This panel closes the boom side of an excavator's cab and holds bonded glass, through which a driver sees past the boom; a tube cage inside takes any roll-over load. From the lower front corner, rearward and up, the front, roof and rear sheets meet it along (0, 0), (10, 644), (120, 1,549), (1,310, 1,659), (1,700, 1,644), (1,860, 1,054) and (1,870, 0) mm, with the corners between rounded by 600, 220, 1,500, 220 and 600 mm. The cage's tube, 60 mm deep, follows that edge, a 60 mm wide pillar stands at 1,140 mm, four 16 mm hoses enter at (590, 114) mm, the glass needs 14 mm of lap all round, and 100 are needed a year.

The cage carries the loads, so the panel only has to keep weather out and give the glass a flat seat. I make it of 3 mm S235, cut in one piece with its openings and welded to the cage. One sheet has no joints to seal and keeps both panes in one plane.

The openings stay clear of the cage. The main window runs from 100 to 1,060 mm rearward, with its sill 394 mm up, and a smaller one begins at 1,200 mm. The 140 mm strip between them hides the pillar and leaves 112 mm between the panes when each laps by 14 mm. At the front, about 94 mm of sheet covers the 60 mm tube and still gives the adhesive its seat. All the openings have rounded corners, so neither glass nor sheet has a sharp one to crack from.

A 60 mm hole takes the four hoses in a rubber grommet. Its 55 mm bore leaves about 1,570 mm² open round them, which would let in rain and dust, so I have it filled with elastic sealant, over a foam backing, once the hoses are through. Changing a hose later means cutting the sealant out and filling the gap again. The panel is flat and needs no bending.

CAD program (build123d, mm):

```python
"""Cab right side. x runs rearward and y up; the panel's lower front corner lies at (-1690, 1506)."""

import math
from build123d import *

DECK_Z = 1500
SKIN = 3
DOOR_Z = (DECK_Z + 6, 2550)
CAB_LINE = [(-1690, DOOR_Z[0]), (-1680, 2150, 600), (-1570, 3055, 220), (-380, 3165, 1500), (10, 3150, 220), (170, 2560, 600), (180, DOOR_Z[0])]
UPPER_LIGHT = [(-1500, 2200, 40), (-630, 2200, 30), (-630, 2990, 50), (-1370, 2940, 260)]
QUARTER_LIGHT = [(-490, 1600, 20), (0, 2590, 150), (-160, 3040, 70), (-490, 3040, 40)]
HARNESS_HOLE = (-640, -680, 60)
REFRIGERANT_HOLE = (-1100, 1620)  # its grommet is filled round the hoses with elastic sealant, against rain
CUT = Mode.SUBTRACT


def route(corners, closed=False):
    """Lines and arcs through corners (x, y) or (x, y, radius)."""
    points, stops, edges = [Vector(*c[:2]) for c in corners], [], []
    for k, (corner, p) in enumerate(zip(corners, points)):
        if len(corner) == 2:
            stops.append((p,))
            continue
        a, b, r = (points[k - 1] - p).normalized(), (points[(k + 1) % len(points)] - p).normalized(), corner[2]
        half = math.acos(a.dot(b)) / 2
        stops.append((p + a * (r / math.tan(half)), p + (a + b).normalized() * (r / math.sin(half) - r), p + b * (r / math.tan(half))))
    for k, stop in enumerate(stops):
        if len(stop) == 3:
            edges.append(Edge.make_three_point_arc(*stop))
        if closed or k + 1 < len(stops):
            edges.append(Edge.make_line(stop[-1], stops[(k + 1) % len(stops)][0]))
    return Wire(edges)


def face_up(wire):
    face = Face(wire)
    return face if face.normal_at().Z > 0 else -face


def outline(*corners):
    return face_up(route(corners, closed=True))


def disc(d, centre=(0, 0)):
    return Face(Wire.make_circle(d / 2, Plane(origin=centre)))


def plate(face, t, mode=Mode.ADD):
    """Extrudes the face to thickness t about its own plane."""
    extrude(Pos(face.normal_at() * (-t / 2)) * face, amount=t, mode=mode)


def pierce(*faces, depth=8000):
    extrude([Pos(f.normal_at() * (-depth / 2)) * f for f in faces], amount=depth, mode=CUT)


RIGHT_LIGHT = [(-1590, 1900, 60), (-630, 1900, 40), *UPPER_LIGHT[2:3], (-1480, 2920, 200)]


def cab_side(*openings):
    with BuildPart() as side:
        plate(outline(*CAB_LINE), SKIN)
        for opening in (*openings, outline(*QUARTER_LIGHT)):
            pierce(opening)
    return side.part


result = cab_side(outline(*RIGHT_LIGHT), disc(HARNESS_HOLE[2], REFRIGERANT_HOLE))
```
